A drain bowl spun from 1 mm steel stands on a central threaded boss. The boss has a 45 mm collar below the bowl and a 33.25 mm spigot that passes up through the floor. Pushed sideways at its rim, 186 mm above the floor, with 125 N, the bowl tries to fold its thin floor around that collar. Design the part that goes between collar and floor to prevent this. The floor is flat underneath out to 84 mm across and then rises. Oil at up to 80 °C may run over it, and 3,000 bowls are made a year.

The push puts 125 N × 186 mm = 23 N m into the floor. At the collar's edge, 22.5 mm from the centre, the peak force is 23,250 / (π × 22.5²) = 15 N per mm of edge. Moving that edge out to 40 mm cuts it to 4.6 N per mm, since it falls with the square of the radius.

So the part is a flat ring, 80 mm across, which stays just inside the flat of the floor. At 2.5 mm it is two and a half times as thick as the bowl, and therefore about 16 times as stiff in bending.

The 33.45 mm hole fits the spigot with 0.1 mm all round, so the spigot centres ring and bowl together for welding. S235 welds to both and takes the same powder coat. The ring is laser-cut from sheet and needs no other work.

CAD program (OpenSCAD, mm):

```openscad
// Bowl pad.

$fn = 192;

G1 = [33.249, 2.309, 30.75];
WELD_GAP = 0.2;
PAD_D = 80;
PAD_T = 2.5;

d = PAD_D;
bore = G1[0] + WELD_GAP;
length = PAD_T;

module ring() {
    linear_extrude(height = length)
        difference() {
            circle(d = d);
            circle(d = bore);
        }
}

ring();
```
